- Carries a 140 g action camera on top of a quadcopter's nose.
- It lies on a flat plate and shares its four M3 screws, at (68, ±12) and (28, ±12), x forward.
- Camera joint: two fingers 3 mm thick with ends of 7.5 mm radius, on an M5 thumb screw whose nut must not turn.
- The pilot camera's 14 mm lens looks up through a notch in the plate. It tilts up to 45° about an axis at x = 52.8, 14.8 mm below this piece's seat.
- Load: 11 N at full thrust, and crashes that should not break the camera's fingers.
- 300 a year. Soft plastics cannot be printed here.

To spare the camera's fingers in a crash, the mount should give first. I mould it in TPU; how steady the picture is on soft lugs needs a test.

A 2.5 mm base takes the four screws. Three lugs rise from it, with gaps of 3.3 mm at the bolt for the 3 mm fingers. The bolt's axis is only 10 mm above the seat, which keeps the lever short. The finger ends swing down to 2.5 mm, level with the base, so I hollow the base by 0.5 mm under them.

One outer lug is thicker, 6.7 mm, and has a hexagonal pocket 8 mm across flats and 3.4 mm deep for the nut. That much TPU in one place would sink as it cools, so the lug is cored from the flat face. A core that stopped at x = 46.8, behind the nut, would leave a solid block under it, 7 mm wide and 5.4 mm high, which could still sink. So the core, 2 mm wide, runs on to x = 57. Its top follows the hexagon and leaves 2.3 to 2.5 mm under the pocket; a flat top 3 mm high would leave 4.7 mm under the hexagon's side corners.

The front is notched to x = 59.5. At 45° the lens's rear edge crosses the seat at 57.7, so a bevel takes the notch back to 57.3 there.

The part in CadQuery (millimetres):

```python
"""Action camera mount."""

import math
import cadquery as cq

M3_MOULDED, M5_MOULDED = 3.4, 5.3
DRAFT = 1.0  # degrees, since the mount is moulded
BODY_Y, POST_Y = 15.5, 12.0
NOSE_X = 68.0
CAGE_X = 28.0
TOP_NOTCH_X = 57.0
TOP_NOSE = [(71.5, BODY_Y, 3.4), (71.5, 8.6, 3.2), (TOP_NOTCH_X, 7.4, 7)]
LENS_RELIEF_R, LENS_RELIEF_LAND = 8.2, 0.3  # a bevel inside the notch lets a 14 mm lens tilt 45 degrees up
MOUNT_T, MOUNT_NOTCH_X = 2.5, 59.5
MOUNT_OUTLINE = [(24.3, BODY_Y, 3.4), *TOP_NOSE[:2], (MOUNT_NOTCH_X, 7.4, 6)]
LUG_X, LUG_H, LUG_R, LUG_ARC, LUG_FEET = 52.5, 10.0, 6.0, (10, 125), (36.5, 59.2)
LUG_T, LUG_GAP, FINGER_ROOM_R = 2.9, 3.3, 8.0  # GoPro three-prong face: fingers 3 thick with R7.5 ends, M5 bolt
BOSS_L, BOSS_NUT_AF, BOSS_NUT_DEPTH = 3.8, 8.0, 3.4  # pocket for that bolt's nut
BOSS_CORE, BOSS_CORE_T = [(38.5, 0, 0), (46.2, 9, 1), (46.4, 6, 0), (52.5, 2.8, 0), (56.8, 5, 0.5), (57, 0, 0)], 2.0  # in x and z: the thick lug is cored out from the flat face, also under the nut's pocket
PAST = 40.0  # a cut of this length runs clear through a small piece


def whole(half):
    """All corners of an outline that is symmetric about x, from its +y half."""
    return half + [(x, -y, r) for x, y, r in reversed(half) if y]


def pairs(points):
    return [(x, side * y) for x, y in points for side in (1, -1)]


def posts(*xs):
    return pairs([(x, POST_Y) for x in xs])


def profile(corners):
    """The sketch of a polygon with rounded corners."""
    points = [(x, y) for x, y, _ in corners]
    sketch = cq.Sketch().polygon(points + points[:1])
    for x, y, r in corners:
        if r:
            sketch = sketch.vertices(cq.selectors.NearestToPointSelector((x, y, 0))).fillet(r).reset()
    return sketch


def lens_relief(notch_x, thickness):
    """A 45 degree cone from z = 0 up, which bevels the end of a notch down to a narrow land."""
    centre = notch_x + LENS_RELIEF_R - (thickness - LENS_RELIEF_LAND)
    return cq.Workplane(
        obj=cq.Solid.makeCone(LENS_RELIEF_R, LENS_RELIEF_R - thickness, thickness, cq.Vector(centre, 0, 0))
    )


def lean(height):
    """How far a drafted wall leans over that height."""
    return height * math.tan(math.radians(DRAFT))


def blade(y, thickness, at_z, root_z, tip_z):
    """The section across x of a wall that thins from its root to its tip, and has that thickness at at_z."""
    root, tip = thickness / 2 + lean(abs(at_z - root_z)), thickness / 2 - lean(abs(tip_z - at_z))
    return (
        cq.Workplane("YZ")
        .polyline([(y - root, root_z), (y + root, root_z), (y + tip, tip_z), (y - tip, tip_z)])
        .close()
    )


LUG_PITCH = LUG_T + LUG_GAP
BOSS_Y = -LUG_PITCH - BOSS_L / 2


def lug_bolt_plane(offset):
    """The plane across the lugs' bolt, that far along it towards the thick lug."""
    return cq.Workplane("XZ", origin=(LUG_X, -offset, LUG_H))


def nut_outline(across_flats):
    """The corners of a hexagon with one corner straight up."""
    radius = across_flats / 2 / math.cos(math.radians(30))
    angles = [math.radians(30 + 60 * i) for i in range(6)]
    return [(radius * math.cos(a), radius * math.sin(a)) for a in angles]


def lug_bolt_room():
    """The thumb screw's hole, and the pocket of its nut in the thick lug."""
    reach = LUG_PITCH + LUG_T
    hole = lug_bolt_plane(-reach).circle(M5_MOULDED / 2).extrude(2 * reach)
    pocket = (
        lug_bolt_plane(LUG_PITCH + LUG_T / 2 + BOSS_L - BOSS_NUT_DEPTH)
        .polyline(nut_outline(BOSS_NUT_AF))
        .close()
        .workplane(offset=PAST)
        .polyline(nut_outline(BOSS_NUT_AF + 2 * lean(PAST)))
        .close()
        .loft()
    )
    return hole.union(pocket)


def boss_core():
    core = cq.Workplane("XZ").placeSketch(profile(BOSS_CORE)).extrude(PAST)
    return core.intersect(blade(BOSS_Y, BOSS_CORE_T, 0, 0, LUG_H).extrude(NOSE_X))


def on_crown(degrees):
    angle = math.radians(degrees)
    return LUG_X + LUG_R * math.cos(angle), LUG_H + LUG_R * math.sin(angle)


lugs = cq.Workplane("XY")
for y, thickness in ((LUG_PITCH, LUG_T), (0, LUG_T), (BOSS_Y, LUG_T + BOSS_L)):
    lugs = lugs.union(blade(y, thickness, LUG_H, 0, LUG_H + 2 * LUG_R).extrude(NOSE_X))

rear, front = LUG_FEET
start, sweep = LUG_ARC
lugs = lugs.intersect(
    cq.Workplane("XZ", origin=(0, PAST, 0))
    .moveTo(*on_crown(start))
    .threePointArc(on_crown(start + sweep / 2), on_crown(start + sweep))
    .lineTo(rear, MOUNT_T)
    .lineTo(rear, 0)
    .lineTo(front, 0)
    .lineTo(front, MOUNT_T)
    .close()
    .extrude(2 * PAST)
)

mount = (
    cq.Workplane("XY")
    .placeSketch(profile(whole(MOUNT_OUTLINE)))
    .extrude(MOUNT_T)
    .cut(lug_bolt_plane(-LUG_PITCH).circle(FINGER_ROOM_R).extrude(2 * LUG_PITCH))
    .union(lugs)
    .cut(lug_bolt_room())
    .cut(boss_core())
    .cut(lens_relief(MOUNT_NOTCH_X, MOUNT_T))
    .pushPoints(posts(NOSE_X, CAGE_X))
    .circle(M3_MOULDED / 2)
    .cutBlind(MOUNT_T)
)

result = mount
```
